This top cover keeps rain and sun off a patrol robot's electric units, which reach z 311; 100 a year. In mm from the floor under the front axle (x back, z up), it laps a body rim 560 x 460 with 51 corners, centred at x 171, top at z 272, and beds at z 394.5 over a mast foot 116 x 340 at x 171, from which rise two posts 35 x 20 at y ±95, cables in a 24 x 100 way at x 206, a thin lead at (164, -136) and four 10 mm bolt sleeves on 88 x 320, on which two handles stand. It carries upright 16 mm antenna sockets at (319, ±134), an upright 22 mm stop button and lamp at (384, ±90), and 18 mm distance sensors front and rear at y ±80, and M4 inserts behind it at (-68, ±234) and (456, ±149), all at z 284; a driver must reach side screws at x 78 and 264, z 316. A foam gasket between cover and foot hugs the posts and sleeves, a foam seal fills the cable way, a stuck-on cap covers the thin lead's hole, and snap-in plugs shut the driver's holes.

One large, weatherproof skin at 100 a year suits vacuum forming in ASA, which stands sunlight. A 5 mm sheet draws down to 3.5 mm. The skirt leans 3 degrees to leave the mould, and outside edges are rounded to 7.

The skirt ends at z 268, so it laps the rim by 4 mm. The flat top at z 398 is 126 mm long and slopes to front and rear, so water runs off. Button and lamp need a level seat, so I form a terrace at z 353, and two small level seats at z 377 for the antennas.

Posts and cables get separate openings, 1 mm clear round each post, and the skin between them stays whole. The sleeves pass through 11 mm holes, so their bolts never squeeze the plastic. Four 15 mm holes in the flanks admit the driver. Openings are routed and holes drilled in a jig after forming.

CAD program (build123d, mm):

```python
"""Deck."""

import functools
import math
from build123d import *

SIDES = (-1, 1)  # left, right
UP = (0, 0, 1)
AFT = (1, 0, 0)
RIGHT = (0, 1, 0)
BELOW = (Align.CENTER, Align.CENTER, Align.MAX)
CLEAR = {3: 3.4, 4: 4.5, 5: 5.5, 6: 6.6, 8: 9}  # clearance holes
BODY_X, DRAFT = 171, 3
LEAN = math.tan(math.radians(DRAFT))
DECK_L, DECK_W, DECK_R, DECK_EDGE = 570, 470, 56, 7
DECK_WALL = 3.5  # drawn from 5 mm sheet
SEAM_Z, SKIRT_Z, SHOULDER_Z, DECK_Z = 268, 300, 328, 398
FLANK, TOP_L = 30, 126
TERRACE_X, TERRACE_L, TERRACE_W, TERRACE_Z = 356, 120, 344, 353
ROD_X = 319
ROD_Y = 134
ROD_Z = 377
BUTTON_X, BUTTON_Y = 384, 90
SONAR_Y, SONAR_D, SKIRT_HOLE_Z = 80, 18, 284
SKIRT_SCREW_Y, CORNER_SCREW_TURN = 149, 10
PLUG_X, PLUG_Z, PLUG_D = 93, 317, 15  # a driver reaches the four side screws through these holes
CABLE_CAP_AT = (164, -136)
CABLE_CAP_HOLE = 8
DECK_SEAM = (-48, 340, 2, 0.5)  # the line up each side behind the front corner: x, top, cutter, depth
HANDLE_SPAN, HANDLE_Y = 88, 160
HANDLE_SLEEVE = 10  # the handles stand on sleeves, so that their bolts don't crush the deck
PANEL_HOLE, BULKHEAD_HOLE = 22.3, 16.2  # for 22 mm controls and N-type bulkhead sockets
POST = (35, 20)
POST_Y = 95
MAST_WAY = (206, 24, 100)


def at(point, way=UP, across=None):
    """A place whose z axis points along way."""
    across = across or (AFT if abs(Vector(way).normalized().X) < 0.9 else RIGHT)
    way = Vector(way).normalized()
    return Location(Plane(point, x_dir=Vector(across) - way * way.dot(Vector(across)), z_dir=way))


def grid(length, width, x=0, y=0):
    return [(x + i * length / 2, y + j * width / 2) for i in SIDES for j in SIDES]


def skirt(rim, turn):
    """A place on the deck's skirt over a point of its rim, facing outward at that turn from the rear."""
    out = Vector(math.cos(math.radians(turn)), math.sin(math.radians(turn)), 0)
    return at(Vector(*rim, SKIRT_HOLE_Z) - out * (SKIRT_HOLE_Z - SEAM_Z) * LEAN, out + Vector(0, 0, LEAN))


def flank_in(z):
    """How far the deck's flank lies inside its rim at height z."""
    return (SKIRT_Z - SEAM_Z) * LEAN + (z - SKIRT_Z) * math.tan(math.radians(FLANK))


CORNERS = [(BODY_X - DECK_L / 2 + DECK_R, s * (DECK_W / 2 - DECK_R), s * (90 + CORNER_SCREW_TURN)) for s in SIDES]
SONARS = [skirt((BODY_X + e * DECK_L / 2, s * SONAR_Y), 90 - 90 * e) for e in SIDES for s in SIDES]
SKIRT_SCREWS = [*(skirt((x + DECK_R * math.cos(math.radians(a)), y + DECK_R * math.sin(math.radians(a))), a) for x, y, a in CORNERS),
                *(skirt((BODY_X + DECK_L / 2, s * SKIRT_SCREW_Y), 0) for s in SIDES)]
PLUGS = [at((BODY_X + e * PLUG_X, s * (DECK_W / 2 - flank_in(PLUG_Z)), PLUG_Z), (0, s, math.tan(math.radians(FLANK)))) for e in SIDES for s in SIDES]
HANDLE_BOLTS = grid(HANDLE_SPAN, 2 * HANDLE_Y, BODY_X)


def section(*corners, rounds=()):
    """Half the section of a round piece, as (radius, height); rounds: (radius, height, fillet)."""
    with BuildSketch(Plane.XZ) as sketch:
        with BuildLine():
            Polyline(*corners, close=True)
        make_face()
        for r, z, size in rounds:
            fillet(sketch.vertices().sort_by_distance((r, z, 0))[0], size)
    return sketch.sketch


def rounded(z, length, width, radius, x=0, y=0):
    with BuildSketch(Plane.XY.offset(z)) as sketch:
        with Locations((x, y)):
            RectangleRounded(length, width, radius) if radius else Rectangle(length, width)
    return sketch.sketch


def bore(places, diameter, depth, sink=0, point=False):
    """The room that holes take: they run down from their places, with a 90 degree countersink of that diameter or a drill's point."""
    r = diameter / 2
    mouth = [(sink / 2, 0), (r, r - sink / 2)] if sink else [(r, 0)]
    hole = Solid.revolve(section((0, 0), *mouth, (r, -depth), (0, -depth - 0.36 * r * point)).face(), 360, Axis.Z)
    return [hole.moved(p if isinstance(p, Location) else Pos(*p)) for p in places]


def on(z, points, way=UP):
    return [at((x, y, z), way) for x, y in points]


def creases(solid, above):
    """The sharp outside edges of a solid between two heights."""
    found = []
    for edge in solid.edges():
        faces = [face for face in solid.faces() if any(edge.is_same(own) for own in face.edges())]
        if len(faces) == 2 and above[0] < edge.center().Z < above[1]:
            a, b = (face.normal_at(edge @ 0.5) for face in faces)
            if a.get_angle(b) > 4 and not solid.is_inside(edge @ 0.5 + (a - b).normalized() * 0.3):
                found.append(edge)
    return found


CUT = Mode.SUBTRACT


@functools.cache
def deck_body(wall=0):
    """The deck as one solid, or the room that lies a wall's thickness inside it."""
    lean, past = math.tan(math.radians(FLANK)), 20
    knee = SKIRT_Z - wall * math.tan(math.radians(FLANK + DRAFT) / 2)
    inset = lambda z: flank_in(z) + wall / math.cos(math.radians(FLANK))
    level = lambda z, d: rounded(z, DECK_L - 2 * d, DECK_W - 2 * d, DECK_R - d, BODY_X)
    slope = math.atan((DECK_Z - SHOULDER_Z) / (DECK_L / 2 - flank_in(SHOULDER_Z) - TOP_L / 2))
    d, drop = wall * math.tan(math.radians(90 - FLANK) / 2), 26
    terrace = lambda z, g: rounded(z, TERRACE_L + 2 * g, TERRACE_W + 2 * g, 16 + g, TERRACE_X)
    with BuildPart() as body:
        loft([level(SEAM_Z - past, wall - past * LEAN), level(knee, inset(knee)), level(360, inset(360)),
              rounded(DECK_Z - wall, DECK_L / 2, DECK_W - 2 * inset(DECK_Z - wall), 10, BODY_X)], ruled=True)
        for s in SIDES:
            ridge = (BODY_X + s * TOP_L / 2, 0, DECK_Z - wall / math.cos(slope))
            split(bisect_by=Plane(ridge, z_dir=(s * math.sin(slope), 0, math.cos(slope))), keep=Keep.BOTTOM)
        loft([terrace(TERRACE_Z - wall, -d), terrace(TERRACE_Z - wall - drop, drop * lean - d)], ruled=True)
        with Locations([(ROD_X, s * ROD_Y, ROD_Z - wall) for s in SIDES]):  # level seats for the rod antennas
            Cone(15.5 - d + drop * lean, 15.5 - d, drop, align=BELOW)
        fillet(creases(body.part.solid(), (SEAM_Z, DECK_Z + 1)), DECK_EDGE - wall)
    return body.part


def mast_openings(z, play):
    """Where the posts and the cable way pass the deck and its gasket; between them the deck is whole, and sheds the rain."""
    with BuildSketch(Plane.XY.offset(z)) as openings:
        with Locations([(BODY_X, s * POST_Y) for s in SIDES]):
            RectangleRounded(POST[0] + 2 * play, POST[1] + 2 * play, 2 + play)
        with Locations((MAST_WAY[0], 0)):
            RectangleRounded(*MAST_WAY[1:], 8)
    return openings.sketch


def deck_seam_way(side):
    """Where the middle of a ball cutter runs: from below the rim over the skirt's knee and up the flank."""
    x, top, cutter, depth = DECK_SEAM
    proud, low = cutter / 2 - depth, SEAM_Z - cutter
    corners = [(low, (low - SEAM_Z) * LEAN, DRAFT, 0), (SKIRT_Z, flank_in(SKIRT_Z), (DRAFT + FLANK) / 2, (FLANK - DRAFT) / 2), (top, flank_in(top), FLANK, 0)]
    out = lambda lean, half: Vector(0, side * math.cos(math.radians(lean)), math.sin(math.radians(lean))) * proud / math.cos(math.radians(half))
    with BuildLine() as way:
        FilletPolyline(*(Vector(x, side * (DECK_W / 2 - inset), z) + out(lean, half) for z, inset, lean, half in corners), radius=DECK_EDGE + proud)
    return way.wire()


def deck_seam(side):
    way, r = deck_seam_way(side), DECK_SEAM[2] / 2
    with BuildPart() as seam:
        with BuildSketch(Plane(way @ 0, z_dir=way % 0)):
            Circle(r)
        sweep(path=way)
        with Locations(at(way @ 1, way % 1)):
            Sphere(r, 0, 90, align=None)
    return seam.part


with BuildPart() as deck:
    add(deck_body())
    split(bisect_by=Plane.XY.offset(SEAM_Z))
    add(deck_body(DECK_WALL), mode=CUT)
    add([deck_seam(s) for s in SIDES], mode=CUT)
    extrude(mast_openings(DECK_Z, 1), -2 * DECK_WALL, dir=UP, mode=CUT)
    add(bore(on(DECK_Z, [CABLE_CAP_AT]), CABLE_CAP_HOLE, 6), mode=CUT)
    add(bore(on(DECK_Z, HANDLE_BOLTS), HANDLE_SLEEVE + 1, 6), mode=CUT)
    add(bore(on(ROD_Z, [(ROD_X, s * ROD_Y) for s in SIDES]), BULKHEAD_HOLE, 6), mode=CUT)
    add(bore(on(TERRACE_Z, [(BUTTON_X, s * BUTTON_Y) for s in SIDES]), PANEL_HOLE, 6), mode=CUT)
    for places, d in ((SONARS, SONAR_D), (SKIRT_SCREWS, CLEAR[4]), (PLUGS, PLUG_D)):
        add(bore([p * Pos(0, 0, 1) for p in places], d, 7), mode=CUT)

result = deck.part
```
